Inside a hot-water tank, a long sensor tube hangs beside a heater leg. This part steadies the tube against the leg.

- The tube ends in a stub 7 mm across, parallel for 8.5 mm. The part is joined to it for good.
- The heater leg, 6.5 mm across, runs parallel to it, 15 mm away between centres.
- The leg grows and shrinks lengthwise by a few tenths of a millimetre and must slide freely, with little sideways play.
- The whole bundle is pushed through a hole of 22 mm radius, centred on the stub.
- Hot water, 98 °C; both neighbours are stainless 316.
- 10,000 needed a year.

One loop of strip can go round both stub and leg. I use stainless 316, like its neighbours, 0.8 mm thick and 7 mm wide, so it lies wholly on the stub's parallel length. The strip is sheared to length and wrapped round a mandrel on a multi-slide.

The loop is a slot, 7.1 mm wide inside, with its end centres 15 mm apart. That single width does two jobs. On the 7 mm stub it leaves 0.05 mm a side, right for brazing. On the 6.5 mm leg it leaves 0.3 mm a side, enough to slide.

Towards the stub, however, a plain slot wouldn't hold the leg: the two could close up by 15 − 3.5 − 3.25 = 8.25 mm, far too much play to steady the tube. So one end of the strip is carried on round the leg and turned in across the slot, as a tongue reaching 6.5 mm in from the side, with its face 3.55 mm from the leg's centre. That leaves 0.3 mm there too. The tongue is bent first, to 0.8 mm inside radius, and lies in a gap through the mandrel while the rest is wrapped.

The strip's other end stops on the same straight side, 0.4 mm short of the tongue's back and away from both round ends. The outer end reaches 15 + 3.55 + 0.8 = 19.35 mm from the stub's axis, so it passes the hole.

The part in CadQuery (millimetres):

```python
"""Spacer band."""

import cadquery as cq

BRAZE_PLAY = 0.1
LEG_PITCH = 15
STUB_D = 7
BAND_W = 7
BAND_T = 0.8
BAND_GAP = 0.4
TONGUE_L = 6.5  # reach into the slot, between stub and leg
BEND_R = 0.8  # inside the tongue's bend

inner_d = STUB_D + BRAZE_PLAY
outer_d = inner_d + 2 * BAND_T
tongue_x = (LEG_PITCH - inner_d) / 2  # the tongue's face; the leg is at the +X end

band = (
    cq.Workplane("XY")
    .slot2D(LEG_PITCH + outer_d, outer_d)
    .slot2D(LEG_PITCH + inner_d, inner_d)
    .extrude(BAND_W)
)

gap = (
    cq.Workplane("XY")
    .box(BAND_GAP, STUB_D, BAND_W, centered=(True, False, False))
    .translate((tongue_x - BAND_T - BAND_GAP / 2, -STUB_D, 0))
)

# One end of the strip, turned in to keep the leg from closing up to the stub
tongue = (
    cq.Workplane("XY")
    .box(BAND_T, BAND_T + TONGUE_L, BAND_W, centered=(False, False, False))
    .translate((tongue_x - BAND_T, -outer_d / 2, 0))
)

result = (
    band.cut(gap)
    .union(tongue)
    .edges(cq.selectors.NearestToPointSelector((tongue_x, -inner_d / 2, BAND_W / 2)))
    .fillet(BEND_R)
    .edges(cq.selectors.NearestToPointSelector((tongue_x - BAND_T, -outer_d / 2, BAND_W / 2)))
    .fillet(BEND_R + BAND_T)
)
```
